- An encoder rides on a motor's shaft. This part stops its body from turning, yet lets it follow the shaft.
- Datum: shaft axis, and the part's front face, which lies on the motor's bosses. The encoder's posts meet its back.
- Motor side, in front: two M3 threads, 78 apart along x, on 9 mm bosses.
- Encoder side, behind: two M3 threads, 62 apart along y, on 7 mm posts. A round boss of 31 in the middle must stay clear.
- Shaft run-out 0.05 mm, and slow axial drift as the motor warms; the radial force on the encoder's small bearings should stay near 3 N.
- Rotation must be stiff: any twist reads as a position error.
- The encoder is trimmed by 5° either way on the motor side.
- 2500 rpm, 100 °C. We need 6,000 a year.

Soft in every straight direction but stiff in twist: a flat plate with slits does this in one piece, with no play to wear. I stamp it from 0.3 mm hard 301 strip, thin enough to give axially.

The core is a stiff 50 mm square frame with a 34 hole round the encoder's boss. Along each side a 44 × 1.2 slit frees a beam 1.2 wide, and a tab 8 wide hangs on its middle. One pair of tabs goes to the motor, the other to the encoder, so each pair gives in its own direction.

Each half beam is 18 long, and 12EI/L³ makes 17 N/mm. Four share the load, about 68 N/mm, or nearer 60 because their ends give a little, so 0.05 of run-out makes some 3 N. In twist the tabs pull along their beams, which hardly stretch.

The motor-side tabs have slots 10 long. At a radius of 39 they let an M3 screw move 3.5 mm either way, which is 5°.

CAD program (build123d, mm):

```python
"""Flexure. A gimbal: a slit frees a thin beam along each side of a stiff frame, and each tab hangs on the middle of a beam. It gives radially with 60 N/mm and stays stiff in torsion."""

import math
from build123d import *

M3_HOLE = 3.4
FLEXURE_T, FLEXURE_FRAME, FLEXURE_ID, FLEXURE_BEAM, FLEXURE_SLIT, FLEXURE_SLIT_LENGTH, FLEXURE_TAB = 0.3, 50, 34, 1.2, 1.2, 44, 8
FLEXURE_SLOT = 10  # trims the encoder by 5 degrees either way
FLEXURE_SPAN = 78
FLEXURE_BODY_SPAN = 62


def polar(radius, angle):
    return radius * math.cos(math.radians(angle)), radius * math.sin(math.radians(angle))


def turned(point, angle):
    """A corner (x, y, ...) turned about the origin."""
    c, s = polar(1, angle)
    return (point[0] * c - point[1] * s, point[0] * s + point[1] * c, *point[2:])


def circle_of(diameter, count, first=0):
    return [polar(diameter / 2, first + k * 360 / count) for k in range(count)]


def outline(corners, plane=Plane.XY):
    """A sketch through corners (x, y); a third number rounds that corner."""
    with BuildSketch(plane) as sketch:
        with BuildLine():
            Polyline(*[c[:2] for c in corners], close=True)
        make_face()
        for radius in sorted({c[2] for c in corners if len(c) > 2}):
            rounded = [c[:2] for c in corners if c[2:] == (radius,)]
            fillet([v for v in sketch.vertices() if any(math.dist((v.X, v.Y), c) < 1e-4 for c in rounded)], radius)
    return sketch.sketch


def flexure_corners():
    """A square with a tab in the middle of each side: slotted ones along x for the motor, plain ones along y for the encoder's body."""
    edge, tab, head = FLEXURE_FRAME / 2 + FLEXURE_SLIT + FLEXURE_BEAM, FLEXURE_TAB / 2, FLEXURE_SLOT / 2 + 2.5
    near, far, short = FLEXURE_SPAN / 2 - tab, FLEXURE_SPAN / 2 + tab, FLEXURE_BODY_SPAN / 2 + tab
    quarter = [(far, head, 2), (near, head, 2), (near, tab, 1), (edge, tab, 1), (edge, edge, 2), (tab, edge, 1), (tab, short, 3)]
    half = quarter + [(-x, y, r) for x, y, r in quarter[::-1]]
    return half + [turned(c, 180) for c in half]


with BuildPart() as flexure:
    extrude(outline(flexure_corners()), FLEXURE_T)
    with BuildSketch():
        Circle(FLEXURE_ID / 2)
        with PolarLocations((FLEXURE_FRAME + FLEXURE_SLIT) / 2, 4):
            SlotOverall(FLEXURE_SLIT_LENGTH, FLEXURE_SLIT, rotation=90)
        with Locations(circle_of(FLEXURE_BODY_SPAN, 2, 90)):
            Circle(M3_HOLE / 2)
        with Locations(circle_of(FLEXURE_SPAN, 2)):
            SlotOverall(FLEXURE_SLOT, M3_HOLE, rotation=90)
    extrude(amount=FLEXURE_T, mode=Mode.SUBTRACT)

result = flexure.part
```
